Shank body of an above-knee prosthesis, worn indoors; 10 a year. Millimetres from the pylon axis at its bottom face, as (x forward, z up); side faces at y ±28.

- Cross pivots: 12 mm bushes (13, 208); 8 mm axle (-22, 194); 8 mm damper trunnions (-2, 25), each with M3 screws 7.5 fore and aft.
- A rocking damper enters from behind: 40 wide, but 44 from z 96 to 142. Its 30 mm motor stands at x -38.
- Damper's oil plugs: 12 mm access in front, y ±10.5, z 113.
- Base plate: M4 at x -31 and 17, y ±24; 3 mm dowels at x -17, y ±24.5.
- Outer side (right leg, so y -28), M2.5: x -23 and 18 at z 95 and 182; x -37 and 16 at z 40 and 70; x -24 at z 160 and 172.
- Inner side, M2.5: x -19 and 11, z 99.
- Front, M3: y 0, z 95 and 175; y ±12, z 39.
- Motor guard, M2.5 screws: x -49.5, z 28, 49, 70, both sides.
- Loads: trunnions 11.5 kN, front pivot 9 kN upward.

The damper has to enter from behind, so the frame is a channel open to the rear, which a mill can also clear in one direction. I cut it from 7075-T6 and anodise it; ten a year would not repay a casting pattern.

The pivots set the walls. At 7 mm, the trunnions press on average with 11,500 / (2 × 8 × 7) = 103 MPa; a 3 mm wall would see 240. So the channel is 42 wide at the pivots and opens to 50 between z 29 and 193, which leaves 3 mm walls and gives the damper's 44 mm part 3 mm of air each side. Above each front bush stands 4 mm of metal; 4.5 kN shears it at 4,500 / (2 × 4 × 7) = 80 MPa.

The front wall is 4 mm, enough for the M3 threads. Low down the sides reach back to x -53 to flank the motor and take its guard. Two windows in each side save about 30 g. Inside corners of 8.5 and 9 mm radius allow a stout cutter.

CAD program (CadQuery, mm):

```python
"""Frame. The shank: a channel that is open to the rear, with thick walls at the pivots."""

import cadquery as cq

FRONT_PIVOT = (13, 453)
REAR_PIVOT = (-22, 439)
TRUNNION = (-2, 270)  # lower pivot of the damper
SHAFT_D = 10
PIN_D = 8
LEAD_IN, REAM_ROOM = 0.4, 0.6
BUSH_WALL = 1
FRAME_Z, FRAME_TOP = 245, 463
FRAME_FRONT, FRAME_REAR, FRAME_HEEL, WING_REAR = 24, -30, -37, -53
WING_Z = (267, 321)
FRAME_HALF, FRAME_EDGE_R, FRAME_INSIDE_R = 28, 3, 8.5
FRAME_OUTLINE = [(FRAME_HEEL, FRAME_Z), (FRAME_FRONT, FRAME_Z), (FRAME_FRONT, FRAME_TOP, 6), (7, FRAME_TOP, 20), (FRAME_REAR, 448, 8),
                 (FRAME_REAR, WING_Z[1], FRAME_INSIDE_R), (WING_REAR, WING_Z[1], 2), (WING_REAR, WING_Z[0], 2), (FRAME_HEEL, WING_Z[0], FRAME_INSIDE_R)]
CHANNEL_FLOOR, CHANNEL_HALF, POCKET_HALF, POCKET_Z, POCKET_R = 20, 21, 25, (274, 438), 9
WINDOW_X, WINDOW_Z, WINDOW_R = (-15, 7), [(294, 321), (354, 416)], 9
GUARD_SCREWS = [(-49.5, 273 + 21 * k) for k in range(3)]
COVER_HOLES = [(-12, 284), (12, 284)]  # (y, height): spare threads for a cosmetic cover
FILL_HOLE_D = 12  # reaches a fill plug once the battery is off
BASE_SCREWS = [(x, side * 24) for x in (-31, 17) for side in (-1, 1)]
BASE_DOWELS = [(-17, side * 24.5) for side in (-1, 1)]
DOWEL_D, DOWEL_L = 3, 10
TRUNNION_SCREW_X = 7.5
OVERTRAVEL = (1, 1.5)  # that the pistons have left when the knee is on its extension and its flexion stop
LOWER_PISTON_Z = 70
LOWER_PISTON_L = 9
DIVIDER_HALF = 8
VALVE_Y = 10.5
MAIN_AT = (-2.5, 388)
MAIN_HOLES = [(x, y) for x in (-20.5, 20.5) for y in (-48, 39)]
DRIVE_AT = (-10.5, 294.5)
DRIVE_HOLES = [(x, y) for x in (-26.5, 26.5) for y in (-9.5, 20.5)]
IMU_AT = (-32, 411)
IMU_SCREWS = [(8, -6), (8, 6)]
STOP_AT = (-4, 344)
STOP_SCREWS = [(-15, 0), (15, 0)]
PACK_Z = 380
PACK_SCREW_Z = 40
DIVIDER_Z = LOWER_PISTON_Z + LOWER_PISTON_L + OVERTRAVEL[0] + DIVIDER_HALF
STANDOFFS = [(at[0] + x, at[1] + y) for at, holes in ((MAIN_AT, MAIN_HOLES), (DRIVE_AT, DRIVE_HOLES)) for x, y in holes]
SIDES = (-1, 1)  # outer, inner
M4_PITCH = 0.7


def polygon(corners):
    """A sketch through corners (u, v) or (u, v, corner radius)."""
    points = [c[:2] for c in corners]
    sketch = cq.Sketch().polygon(points + points[:1])
    for u, v, radius in (c for c in corners if len(c) > 2):
        sketch = sketch.reset().vertices(cq.NearestToPointSelector((u, v, 0))).fillet(radius)
    return sketch.reset()


def frame_side(side):
    """The frame's side view on one of its sides, in which v is the height above the floor."""
    return cq.Workplane("XZ", origin=(0, side * FRAME_HALF, -FRAME_Z))


def side_holes(places, side, d, depth):
    """Holes from one side of the frame inwards."""
    return frame_side(side).pushPoints(places).circle(d / 2).extrude(side * depth)


def front_holes(places, d):
    """Holes from the front, at (y, height), into the channel."""
    front = cq.Workplane("YZ", origin=(FRAME_FRONT, 0, -FRAME_Z))
    return front.pushPoints(places).circle(d / 2).extrude(CHANNEL_FLOOR - FRAME_FRONT)


def base_holes(places, d, depth):
    return cq.Workplane("XY").pushPoints(places).circle(d / 2).extrude(depth)


height = FRAME_TOP - FRAME_Z
frame = frame_side(1).placeSketch(polygon(FRAME_OUTLINE)).extrude(2 * FRAME_HALF)
plan = (
    cq.Workplane("XY", origin=(WING_REAR, 0, 0))
    .box(FRAME_FRONT - WING_REAR, 2 * FRAME_HALF, height, centered=(False, True, False))
    .edges("|Z and >X")
    .fillet(FRAME_EDGE_R)
)
frame = frame.intersect(plan)

# channel, with a wider pocket between the pivots
channel = cq.Workplane("XY", origin=(WING_REAR, 0, -1)).box(
    CHANNEL_FLOOR - WING_REAR, 2 * CHANNEL_HALF, height + 2, centered=(False, True, False)
)
pocket = (
    cq.Workplane("YZ", origin=(WING_REAR, 0, -FRAME_Z))
    .center(0, sum(POCKET_Z) / 2)
    .rect(2 * POCKET_HALF, POCKET_Z[1] - POCKET_Z[0])
    .extrude(CHANNEL_FLOOR - WING_REAR)
    .edges("|X")
    .fillet(POCKET_R)
)
wing_gap = cq.Workplane("XY", origin=(WING_REAR, 0, 0)).box(
    FRAME_HEEL - WING_REAR, 2 * POCKET_HALF, WING_Z[1] - FRAME_Z, centered=(False, True, False)
)
frame = frame.cut(channel).cut(pocket).cut(wing_gap)

for low, high in WINDOW_Z:
    window = (
        frame_side(1)
        .center(sum(WINDOW_X) / 2, (low + high) / 2)
        .rect(WINDOW_X[1] - WINDOW_X[0], high - low)
        .extrude(2 * FRAME_HALF)
        .edges("|Y")
        .fillet(WINDOW_R)
    )
    frame = frame.cut(window)

# pivots, with a lead-in on both sides
for (x, z), d in ((FRONT_PIVOT, SHAFT_D + 2 * BUSH_WALL), (REAR_PIVOT, PIN_D), (TRUNNION, PIN_D)):
    frame = frame.cut(side_holes([(x, z)], 1, d, 2 * FRAME_HALF))
    for side in SIDES:
        lead = cq.Solid.makeCone(
            d / 2 + LEAD_IN, d / 2, LEAD_IN,
            pnt=cq.Vector(x, side * FRAME_HALF, z - FRAME_Z), dir=cq.Vector(0, -side, 0),
        )
        frame = frame.cut(cq.Workplane(obj=lead))

# screws in the sides
wall, thin = FRAME_HALF - CHANNEL_HALF, FRAME_HALF - POCKET_HALF
trunnion_screws = [(TRUNNION[0] + x * TRUNNION_SCREW_X, TRUNNION[1]) for x in SIDES]
for side in SIDES:
    frame = frame.cut(side_holes(trunnion_screws, side, 3, wall))
    frame = frame.cut(side_holes(GUARD_SCREWS, side, 2.9, thin))
imu_screws = [(IMU_AT[0] + x, IMU_AT[1] + y) for x, y in IMU_SCREWS]
stop_screws = [(STOP_AT[0] + x, STOP_AT[1] + y) for x, y in STOP_SCREWS]
frame = frame.cut(side_holes(STANDOFFS + imu_screws, -1, 2.5, thin))
frame = frame.cut(side_holes(stop_screws, 1, 2.5, thin))

# front
pack_screws = [(0, PACK_Z + side * PACK_SCREW_Z) for side in SIDES]
fill_holes = [(side * VALVE_Y, TRUNNION[1] + DIVIDER_Z) for side in SIDES]
frame = frame.cut(front_holes(COVER_HOLES + pack_screws, 3))
frame = frame.cut(front_holes(fill_holes, FILL_HOLE_D))

# base: blind M4 threads with their core holes, and reamed dowel holes
frame = frame.cut(base_holes(BASE_SCREWS, 4, 11.5))
frame = frame.cut(base_holes(BASE_SCREWS, 4 - M4_PITCH, 11.5 + 2.5 * M4_PITCH))
frame = frame.cut(base_holes(BASE_DOWELS, DOWEL_D, DOWEL_L / 2))
frame = frame.cut(base_holes(BASE_DOWELS, DOWEL_D - 0.2, DOWEL_L / 2 + REAM_ROOM))

result = frame
```
